Customers may want to lead their own lines to the tool of our robot, in a corrugated conduit 28 mm in diameter. Give the conduit a holder at the wrist. The place for it is a plain round nose of aluminium, 100 mm in diameter, with 28 mm of free length between a light ring and a tool adapter.

The conduit runs parallel to the nose, 74 mm from its axis. A separate saddle covers the conduit's outer half. Its four M3 x 12 screws stand 18 mm to either side of the conduit's axis, in two rows 13.75 mm apart, evenly about the middle of the saddle's 27.5 mm height, and their heads bear 5 mm outside the conduit's middle. The fitter chooses on site at which angle round the nose the conduit lies, and may change it later. On two opposite sides the double gripper's jaw rails and fingers stand beside the nose, from 70 mm off its axis outward; with their bolts they reach up to 18.5 mm to either side of their middle. Expect tugs of 100 N and coolant mist. 200 a year.

Any angle round a plain nose means a ring held by friction. The ring passes inside the gripper's rails, but lobe and saddle reach 96 mm from the axis, so the conduit must lie at least 35° away from the middle of either rail. That leaves the fitter 110° on each side. The collar has a bore of 100.06 mm and a wall of 12 mm, and one M6 set screw opposite the conduit locks it. A tug of 100 N at 74 mm gives 7.4 N·m; with friction of 0.15 at screw and bore the screw must press with about 500 N, which an M6 does easily.

A lobe 44 mm wide carries the conduit's inner half in a 28 mm groove. Its face stops 0.5 mm short of the conduit's middle, so the saddle clamps the conduit before metal meets metal. The four M3 threads are 8 mm deep, for screws that reach 6.5 mm in.

Lobe and ring meet in 12 mm fillets. The height is 27.5 mm, half a millimetre less than the room. The outline is the same all the way through, so it is milled from 6061 plate, cross-drilled, and anodised against coolant.

CAD program (build123d, mm):

```python
"""Hose collar."""

import math
from dataclasses import dataclass
from build123d import *

PITCH = {2.5: 0.45, 3: 0.5, 4: 0.7, 5: 0.8, 6: 1.0, 8: 1.25, 10: 1.5, 12: 1.75, 16: 1.5}  # M16 is the fine thread M16 x 1.5
CLEAR = {3: 3.4, 4: 4.5, 5: 5.5, 6: 6.6, 8: 9, 10: 11, 12: 13.5, 16: 18}
SUNK_HEAD = 2.24  # ISO 10642: head diameter over thread diameter
NECK = 18
TOOL_FACE = 50
TOOL_NOSE_R = 50
LIGHT_RING = 3
COLLAR_R = 62
COLLAR_LOBE_R = 22
CONDUIT_AT = 74
CONDUIT_R = 14
SADDLE_GAP = 1
SADDLE_SCREWS = 18
SADDLE_SEAT = 5
SADDLE_SCREW = (3, 12)


@dataclass(frozen=True)
class Holes:
    """Like holes. Each spot stands in a hole's mouth, with its z pointing out of the piece."""
    spots: list
    d: float
    depth: float
    kind: str = "clear"  # clear, tapped or reamed
    through: bool = True
    head: tuple = ()  # counterbore: diameter, depth
    sink: float = 0  # countersink diameter
    fine: float = 0  # the pitch of a fine thread

    @property
    def pitch(self):
        return self.fine or PITCH[self.d]

    @property
    def seats(self):
        """Where the screws' heads bear; for a countersunk screw, its top."""
        drop = self.head[1] if self.head else (self.sink - SUNK_HEAD * next(m for m in CLEAR if CLEAR[m] == self.d)) / 2 if self.sink else 0
        return [spot * Pos(0, 0, -drop) for spot in self.spots]


def tapped(spots, m, depth, through=False):
    return Holes(spots, m, depth, "tapped", through)


def broken(profile):
    """The corners of a profile; a third number on a corner chamfers it by so much."""
    corners = []
    for k, (r, z, *edge) in enumerate(profile):
        for other in (profile[k - 1], profile[(k + 1) % len(profile)]) if edge else ():
            share = edge[0] / math.dist((r, z), other[:2])
            corners.append((r + (other[0] - r) * share, z + (other[1] - z) * share))
        if not edge:
            corners.append((r, z))
    return corners


def spin(profile, at=Location(), mode=Mode.ADD):
    """Revolves a profile of (radius, z) corners about the z axis of a place."""
    frame = Plane(at)
    with BuildSketch(Plane(frame.origin, frame.x_dir, -frame.y_dir)) as section:
        Polygon(*broken(profile), align=None)
    revolve(section.sketch, Axis(frame.origin, frame.z_dir), mode=mode)


def sleeve(inner, outer, start, end, edge=0):
    corner = (edge,) if edge else ()
    return [(inner, start, *corner[:bool(inner)]), (outer, start, *corner), (outer, end, *corner), (inner, end, *corner[:bool(inner)])]


def drill(*patterns):
    for h in patterns:
        r, bottom = h.d / 2, -h.depth
        mouth = [(h.head[0] / 2, 0), (h.head[0] / 2, -h.head[1]), (r, -h.head[1])] if h.head else [(h.sink / 2, 0), (r, r - h.sink / 2)] if h.sink else [(r, 0)]
        floor = [(0, bottom)]
        if h.kind == "tapped" and not h.through:
            core, run_out = (h.d - h.pitch) / 2, bottom - 2.5 * h.pitch
            floor = [(core, bottom), (core, run_out), (0, run_out)]
        with BuildPart(mode=Mode.PRIVATE) as cutter:
            spin([(0, 0), *mouth, (r, bottom), *floor], Rot(0, 0, 45))
        with Locations(*h.spots):
            add(cutter.part, mode=Mode.SUBTRACT)


COLLAR = TOOL_FACE - NECK - 1 - LIGHT_RING - 0.5


def saddle_spots(y):
    return [Pos(way * SADDLE_SCREWS, y, z) * Rot(-90, 0, 0) for way in (1, -1) for z in (COLLAR / 4, 3 * COLLAR / 4)]


def collar_holes():
    m, length = SADDLE_SCREW
    return [tapped(saddle_spots(CONDUIT_AT - SADDLE_GAP / 2), m, length - SADDLE_SEAT + 1), tapped([Pos(0, -COLLAR_R, COLLAR / 2) * Rot(90, 0, 0)], 6, COLLAR_R - TOOL_NOSE_R + 1, True)]


def collar_outline():
    with BuildSketch() as outline:
        Circle(COLLAR_R)
        Rectangle(2 * COLLAR_LOBE_R, CONDUIT_AT - SADDLE_GAP / 2, align=(Align.CENTER, Align.MIN))
        fillet(outline.vertices().filter_by(lambda v: 0 < v.Y < COLLAR_R), 12)
    return outline.sketch


with BuildPart() as piece:
    extrude(collar_outline(), COLLAR)
    spin(sleeve(0, TOOL_NOSE_R + 0.03, 0, COLLAR), mode=Mode.SUBTRACT)
    spin(sleeve(0, CONDUIT_R, 0, COLLAR), Pos(0, CONDUIT_AT), Mode.SUBTRACT)
    drill(*collar_holes())

result = piece.part
```
